A size 50 air gripper for robots needs 500 housings a year that are also its 8 bar cylinder. In mm from the mounting face, with angles from one of three M3 screws on radius 22.2, it meets two 4 mm dowels on that radius (90°, 270°), M3 air ports on radius 20.5 (150°, 210°), M5 side ports above them at heights 9.5 and 22.5, and switch slots at ±25°, 6.3 wide, floors at radius 18.6. Hardened jaws with feet 12 × 8.4 and necks 7 wide slide radially at 60°, 180° and 300° on a floor at 26.5, each bearing 15 N m of roll, below a cover at 37.5 with M3 screws on radius 9.5; a wedge with an arm to each jaw, 6.6 wide and out to radius 13.5, sinks to 24.8 on an 8 mm rod, its 32 mm piston rises to 22 with a 15 mm dish stopping at 15.5, and a 33 mm cap rests on a circlip at 2. The top also needs three 5.5 mm plunger seats, 11 deep on radius 15.5 in line with the mounting screws, each with a 2 mm cross hole at 32.5, and the side a seat for a 25 × 10 label at 240°, height 11.

Cylinder, rod guide and jaw slots must stay true to each other, so they are cut in one piece. I turn it from 7075-T6 bar, mill it from both ends and the sides, then hard anodise it for the sliding jaws. The coat closes a bore or slot by 0.03 mm, so the fits are cut that much wider. The two dowel holes are not: they are reamed to 4 H7 and plugged against the coat, which would leave them at about 3.97 mm, too tight for the dowels.

The 32 mm bore leaves 2.6 mm of wall behind the switch slots. Its roof lies at 22.5 mm, 0.5 mm above the risen piston. From there a 14 mm boss hangs down to 15.5 mm, into the piston's dish; with the roof it guides the rod over 8.2 mm, less 2 mm for the groove that holds its seal, and it stops the piston.

The lips over the jaw feet are 2.5 mm thick. Roll puts about 15,000 / 10.5 = 1,430 N on one of them, which 7075 bears. The slot beside each neck is 7.3 mm wide, so only the foot touches. Two 20° lead-ins, at the mouth and behind the circlip groove, let the cap's O-ring in uncut.

The model, in CadQuery:

```python
"""Body."""

import math
import cadquery as cq

BODY_D, BODY_H = 50, 37.5
BODY_R = BODY_D / 2
RIM_CHAMFER, EDGE_BREAK, HOLE_BREAK = 0.5, 0.3, 0.2
JAW_ANGLES = (180, 300, 60)
MOUNT_ANGLES = (0, 120, 240)
SECTORS = len(JAW_ANGLES)
M3 = 3
M3_DRILL = 2.5
M3_CLEAR = 3.4
M5 = 5
M5_DRILL = 4.2
DRILL_POINT = 140
COAT = 0.03  # the body's fits are drawn as they are cut, that much wider than they finish
MOUNT_R = 22.2
RECESS_W, RECESS_Z = 6, 23
BEVEL_R = 21.7  # a flat 45 degree bevel starts here at each recess
DOWEL_ANGLES, DOWEL_D, DOWEL_DEPTH = (90, 270), 4, 7  # H7, left bare of the coat
DOWEL_DRILL, DOWEL_DRILL_DEPTH = 3.8, 7.6  # room under the reamer
PLUNGER_R, PLUNGER_D = 15.5, 5.5
PLUNGER_DEPTH = 11
KEEPER_D, KEEPER_Z = 2, 32.5
SENSOR_ANGLES = (25, -25)
SENSOR_FLOOR_R, SENSOR_LIP_R = 18.6, 22.2
SENSOR_W, SENSOR_MOUTH = 6.3, 5.1
PORTS = {"open": (150, 9.5), "close": (210, 22.5)}  # angle, height
SPOT_D, SPOT_DEPTH = 8.6, 0.5
PORT_THREAD, PORT_DRILL_DEPTH = 5.2, 6.5  # from the spot face
RISER_R, BASE_PORT_THREAD = 20.5, 5
AIRWAY_D = 2.5
AIRWAY_END_R = 14  # the upper airway runs on as a channel in the roof
LABEL_ANGLE, LABEL_Z = 240, 11
LABEL_T = 0.2
LABEL_SEAT_H, LABEL_SEAT_ARC, LABEL_SEAT_RUNOUT_R = 14, 62, 8
SLOT_Z, SLOT_H = 26.5, 8.5
FOOT_W, NECK_W = 12, 7
GUIDE_PLAY = 0.07  # in width and height, after the coat; 0.04 to 0.1 at the limits
NECK_SIDE_GAP = 0.15
SLOT_W, SLOT_NECK_W = FOOT_W + GUIDE_PLAY + COAT, NECK_W + 2 * NECK_SIDE_GAP
GUIDE_D = 8
GUIDE_CUT_D = GUIDE_D + COAT
WELL_D, WELL_Z, WELL_ARM_R, WELL_CORNER = 10, 24.5, 16, 3.2  # room for the lowered wedge
BORE_D, ROOF_Z, ROOF_FILLET = 32, 22.5, 0.2
BOSS_D, BOSS_Z = 14, 15.5  # the rod guide hangs from the roof, and its end stops the piston
ROD_GROOVE_D, ROD_GROOVE_Z, ROD_GROOVE_W = 10.5, 17.5, 2
CAP_BORE_D, CAP_SEAT_Z, CONE_ANGLE = 33, 7.2, 30  # the cone stops the cap inward and leads the piston seal in
CLIP_Z, CLIP_GROOVE_D, CLIP_GROOVE_W = 2, 34.7, 1.3  # groove for DIN 472 33 x 1.2
SEAL_LEAD, SEAL_LEAD_ANGLE, SEAL_LEAD_FILLET = 0.4, 20, 1  # a side, against 0.3 of squeeze; rounded into the bore
SEAL_LEAD_L = SEAL_LEAD / math.tan(math.radians(SEAL_LEAD_ANGLE))
SEAL_LEAD_Z = (0, CLIP_Z + CLIP_GROOVE_W)
BORE_CUT_D, CAP_BORE_CUT_D = BORE_D + COAT, CAP_BORE_D + COAT
CONE_SLOPE = math.tan(math.radians(CONE_ANGLE))
CONE_TOP_Z = CAP_SEAT_Z + (CAP_BORE_D - BORE_D) / 2 / CONE_SLOPE
COVER_SCREW_R = 9.5
COVER_THREAD = 7
COVER_DRILL_DEPTH = 8.5


def polar(radius, angle, z=0):
    return (radius * math.cos(math.radians(angle)), radius * math.sin(math.radians(angle)), z)


def side_plane(radius, angle, z=0):
    """Faces outward at that radius and angle, with its y along the gripper's axis."""
    return cq.Plane(origin=polar(radius, angle, z), xDir=polar(1, angle + 90), normal=polar(1, angle))


def point_length(d):
    return d / 2 / math.tan(math.radians(DRILL_POINT / 2))


def blind_hole(drill, drill_depth, d=None, depth=0, mouth=0):
    """A drilled hole down from z = 0 with its point; d and depth give a thread or reamed part, mouth its chamfer."""
    d = d or drill
    outline = [(0, 0), (d / 2 + mouth, 0)] + [(d / 2, -mouth)] * bool(mouth)
    outline += [(d / 2, -depth), (drill / 2, -depth)] * bool(depth)
    outline += [(drill / 2, -drill_depth), (0, -drill_depth - point_length(drill))]
    return cq.Workplane("XZ").polyline(outline).close().revolve(360, (0, 0, 0), (0, 1, 0)).val()


cover_thread = blind_hole(M3_DRILL, COVER_DRILL_DEPTH, M3, COVER_THREAD, HOLE_BREAK)
dowel_hole = blind_hole(DOWEL_DRILL, DOWEL_DRILL_DEPTH, DOWEL_D, DOWEL_DEPTH, HOLE_BREAK)
plunger_seat = blind_hole(PLUNGER_D, PLUNGER_DEPTH, mouth=HOLE_BREAK)
side_port = blind_hole(M5_DRILL, PORT_DRILL_DEPTH, M5, PORT_THREAD, HOLE_BREAK)
airway = blind_hole(AIRWAY_D, BODY_R - AIRWAY_END_R)
risers = {name: blind_hole(M3_DRILL, z - AIRWAY_D / 2, M3, BASE_PORT_THREAD, HOLE_BREAK) for name, (_, z) in PORTS.items()}
seat_r = CAP_BORE_CUT_D / 2

# turned shell: cap seat, cylinder, roof and rod guide
outline = [
    (seat_r + SEAL_LEAD, 0), (BODY_R - EDGE_BREAK, 0), (BODY_R, EDGE_BREAK),
    (BODY_R, BODY_H - RIM_CHAMFER), (BODY_R - RIM_CHAMFER, BODY_H), (WELL_D / 2, BODY_H),
    (WELL_D / 2, WELL_Z), (GUIDE_CUT_D / 2 + EDGE_BREAK, WELL_Z), (GUIDE_CUT_D / 2, WELL_Z - EDGE_BREAK),
    (GUIDE_CUT_D / 2, BOSS_Z + EDGE_BREAK / CONE_SLOPE), (GUIDE_CUT_D / 2 + EDGE_BREAK, BOSS_Z),
    (BOSS_D / 2, BOSS_Z), (BOSS_D / 2, ROOF_Z), (BORE_CUT_D / 2, ROOF_Z),
    (BORE_CUT_D / 2, CONE_TOP_Z), (seat_r, CAP_SEAT_Z),
    # lead-ins for the cap's seal
    (seat_r, SEAL_LEAD_Z[1] + SEAL_LEAD_L), (seat_r + SEAL_LEAD, SEAL_LEAD_Z[1]), (seat_r, SEAL_LEAD_Z[1]),
    (seat_r, SEAL_LEAD_Z[0] + SEAL_LEAD_L),
]
section = cq.Sketch().polygon([*outline, outline[0]])
section.vertices(cq.selectors.NearestToPointSelector((BORE_CUT_D / 2, ROOF_Z, 0))).fillet(ROOF_FILLET).reset()
for z in SEAL_LEAD_Z:
    corner = cq.selectors.NearestToPointSelector((seat_r, z + SEAL_LEAD_L, 0))
    section.vertices(corner).fillet(SEAL_LEAD_FILLET).reset()
body = cq.Workplane("XZ").placeSketch(section).revolve(360, (0, 0, 0), (0, 1, 0))
body = body.cut(cq.Workplane("XY", origin=(0, 0, CLIP_Z)).circle(CLIP_GROOVE_D / 2).extrude(CLIP_GROOVE_W))
body = body.cut(cq.Workplane("XY", origin=(0, 0, ROD_GROOVE_Z)).circle(ROD_GROOVE_D / 2).extrude(ROD_GROOVE_W))

# mounting recesses with broken edges, their bevels and screw holes
body = body.cut(
    cq.Workplane("XY", origin=(0, 0, RECESS_Z))
    .polarArray(MOUNT_R + RECESS_W / 2, 0, 360, SECTORS)
    .slot2D(2 * RECESS_W, RECESS_W)
    .extrude(BODY_H)
)
body = body.cut(
    cq.Workplane("XY", origin=(0, 0, BODY_H - EDGE_BREAK))
    .polarArray(MOUNT_R + RECESS_W / 2, 0, 360, SECTORS)
    .slot2D(2 * RECESS_W, RECESS_W)
    .extrude(2 * EDGE_BREAK, taper=-45)
)
bevel = (
    cq.Workplane("XY")
    .box(BODY_R, BODY_D, BODY_R / 2, centered=(True, True, False))
    .rotate((0, 0, 0), (0, 1, 0), 45)
    .translate((BEVEL_R, 0, BODY_H))
)
for angle in MOUNT_ANGLES:
    body = body.cut(bevel.rotate((0, 0, 0), (0, 0, 1), angle))
body = body.cut(
    cq.Workplane("XY").polarArray(MOUNT_R, 0, 360, SECTORS).circle(M3_CLEAR / 2).extrude(BODY_H)
)

# jaw T-slots, and the arms of the wedge's well under them
half_slot = [
    (SLOT_W / 2, 0),
    (SLOT_W / 2, SLOT_H),
    (SLOT_NECK_W / 2 + EDGE_BREAK, SLOT_H),  # the lips' edges clear the root of the jaw's neck
    (SLOT_NECK_W / 2, SLOT_H + EDGE_BREAK),
    (SLOT_NECK_W / 2, BODY_H - SLOT_Z - HOLE_BREAK),  # and their upper edges are broken
    (SLOT_NECK_W / 2 + HOLE_BREAK, BODY_H - SLOT_Z),
]
slot = half_slot + [(-x, y) for x, y in reversed(half_slot)]
well_arm = (
    cq.Workplane("XY", origin=(WELL_ARM_R / 2, 0, WELL_Z))
    .rect(WELL_ARM_R, SLOT_NECK_W)
    .extrude(SLOT_Z - WELL_Z)
    .edges("|Z")
    .fillet(WELL_CORNER)
)
for angle in JAW_ANGLES:
    body = body.cut(cq.Workplane(side_plane(0, angle, SLOT_Z)).polyline(slot).close().extrude(BODY_D))
    body = body.cut(well_arm.rotate((0, 0, 0), (0, 0, 1), angle))

# top face: cover threads, plunger seats and their cross holes
for angle in MOUNT_ANGLES:
    body = body.cut(cq.Workplane(obj=cover_thread.translate(cq.Vector(*polar(COVER_SCREW_R, angle, BODY_H)))))
    body = body.cut(cq.Workplane(obj=plunger_seat.translate(cq.Vector(*polar(PLUNGER_R, angle, BODY_H)))))
    body = body.cut(
        cq.Workplane(side_plane(PLUNGER_R, angle, KEEPER_Z)).circle(KEEPER_D / 2).extrude(MOUNT_R - PLUNGER_R)
    )

# sensor slots, full height
sensor_slot = (
    cq.Workplane("XY")
    .box(SENSOR_LIP_R - SENSOR_FLOOR_R, SENSOR_W, BODY_H, centered=(False, True, False))
    .union(cq.Workplane("XY").box(BODY_R / 2, SENSOR_MOUTH, BODY_H, centered=(False, True, False)))
    .translate((SENSOR_FLOOR_R, 0, 0))
)
for angle in SENSOR_ANGLES:
    body = body.cut(sensor_slot.rotate((0, 0, 0), (0, 0, 1), angle))

# dowel holes
for angle in DOWEL_ANGLES:
    body = body.cut(cq.Workplane(obj=dowel_hole.moved(cq.Location(polar(MOUNT_R, angle), (180, 0, 0)))))

# air: spot face, M5 port, airway into the cylinder, riser from the M3 base port
for name, (angle, z) in PORTS.items():
    spot_plane = side_plane(BODY_R - SPOT_DEPTH, angle, z)
    body = body.cut(cq.Workplane(spot_plane).circle(SPOT_D / 2).extrude(2 * SPOT_DEPTH))
    body = body.cut(cq.Workplane(obj=side_port.moved(cq.Location(spot_plane))))
    body = body.cut(cq.Workplane(obj=airway.moved(cq.Location(side_plane(BODY_R, angle, z)))))
    body = body.cut(cq.Workplane(obj=risers[name].moved(cq.Location(polar(RISER_R, angle), (180, 0, 0)))))

# shallow seat for the label
label_r = BODY_R - LABEL_T
label_outer_r = label_r + 2 * LABEL_SEAT_RUNOUT_R
label_start, label_end = LABEL_ANGLE - LABEL_SEAT_ARC / 2, LABEL_ANGLE + LABEL_SEAT_ARC / 2
body = body.cut(
    cq.Workplane("XY", origin=(0, 0, LABEL_Z))
    .moveTo(*polar(label_r, label_start)[:2])
    .threePointArc(polar(label_r, LABEL_ANGLE)[:2], polar(label_r, label_end)[:2])
    .tangentArcPoint(polar(label_outer_r, label_end)[:2], relative=False)
    .threePointArc(polar(label_outer_r, LABEL_ANGLE)[:2], polar(label_outer_r, label_start)[:2])
    .tangentArcPoint(polar(label_r, label_start)[:2], relative=False)
    .close()
    .extrude(LABEL_SEAT_H / 2, both=True)
)

result = body
```
